Design the floor that carries battery and payload in a hand-thrown UAV. X is aft from the nose, Z up.

The pack is 145 × 64 × 43 and weighs 860 g. It must sit from X 96 to X 241 for balance, on a hook-and-loop pad 3 thick. Two straps, 20 × 1.5, go round pack and floor at X 142 and X 212. A third holds 300 g of payload at X 280.

The floor's underside lies at Z -54. It is glued to a shelf 36 wide at X 83 to 100, to a frame 5 thick at X 192, and to a shelf 78 wide from X 300 aft. There is room from X 88 to X 309, and 92 across at the frame.

In a throw the aircraft gains 10 m/s over about 1.5 m, and the pack must not slide back. Three a year.

The throw is the hard case: 10² / (2 × 1.5) = 33.3 m/s², so the pack pushes aft with 0.86 × 33.3 = 29 N. Straps and pad would creep, so a solid stop stands at X 241.

The stop is 44 wide and 11 high, which leaves 8 above the pad to meet the pack. It is 6 thick at the foot and 2 at the top. With the push 7 above the floor, the foot sees 29 × 7 / 264 = 0.8 MPa, low enough even across printed layers.

The floor is a 2 mm PETG plate, 78 wide and narrowed at the front, printed flat in one piece with the stop. Slots of 20.3 × 3 beside the pack pass the straps. Eight 20 mm holes save weight between them.

CAD program (build123d, mm):

```python
"""Battery tray."""

from build123d import *

NOSE_END, RING_T = 81, 2
POD_SEAMS = (NOSE_END + RING_T, 192, 309, 385, 514, 650)
TRAY_Z, TRAY_T, TRAY_HALF = -54, 2, 39
TRAY_TOP = TRAY_Z + TRAY_T
TRAY_ENDS = (92, 438)
BATTERY_X, BATTERY = 96, (145, 64, 43)  # twelve 21700 cells; against the stop it balances the aircraft at X 354, and it trims 8 forward
BATTERY_END, BATTERY_STOP = BATTERY_X + BATTERY[0], (6, 44, 11)
STRAP_X, STRAP = (142, 212), (20, 1.5)
PAYLOAD_X = 280  # strapped down behind the stop; or it takes the place of four cells
CUT = Mode.SUBTRACT


def profile(*corners, radius=0.0):
    with BuildSketch() as shape:
        area = sum(a[0] * b[1] - a[1] * b[0] for a, b in zip(corners, corners[1:] + corners[:1]))
        Polygon(*(corners if area > 0 else corners[::-1]), align=None)
        if radius:
            fillet(shape.vertices(), radius)
    return shape.sketch


def both_sides(*half):
    return (*half, *((-y, z) for y, z in reversed(half)))


first, last = TRAY_ENDS[0], POD_SEAMS[2] - 0.2
with BuildPart() as tray:
    with BuildSketch(Plane.XY.offset(TRAY_Z)):
        add(profile(*[(x, y) for y, x in both_sides((17, first), (TRAY_HALF, first + 32), (TRAY_HALF, last))], radius=3))
        with Locations(*[(x, side * (BATTERY[1] + STRAP[1]) / 2) for x in (*STRAP_X, PAYLOAD_X) for side in (1, -1)]):
            RectangleRounded(STRAP[0] + 0.3, STRAP[1] + 1.5, 0.5, mode=CUT)
        with Locations(*[(x, y) for x in (*STRAP_X, sum(STRAP_X) / 2, PAYLOAD_X) for y in (-14, 14)]):
            Circle(10, mode=CUT)
    extrude(amount=TRAY_T)
    with BuildSketch(Plane.XZ):  # the stop that takes the pack's weight in a throw
        foot, _, height = BATTERY_STOP
        add(profile((BATTERY_END, TRAY_TOP), (BATTERY_END + foot, TRAY_TOP), (BATTERY_END + 2, TRAY_TOP + height), (BATTERY_END, TRAY_TOP + height)))
    extrude(amount=BATTERY_STOP[1] / 2, both=True)

result = tray.part
```
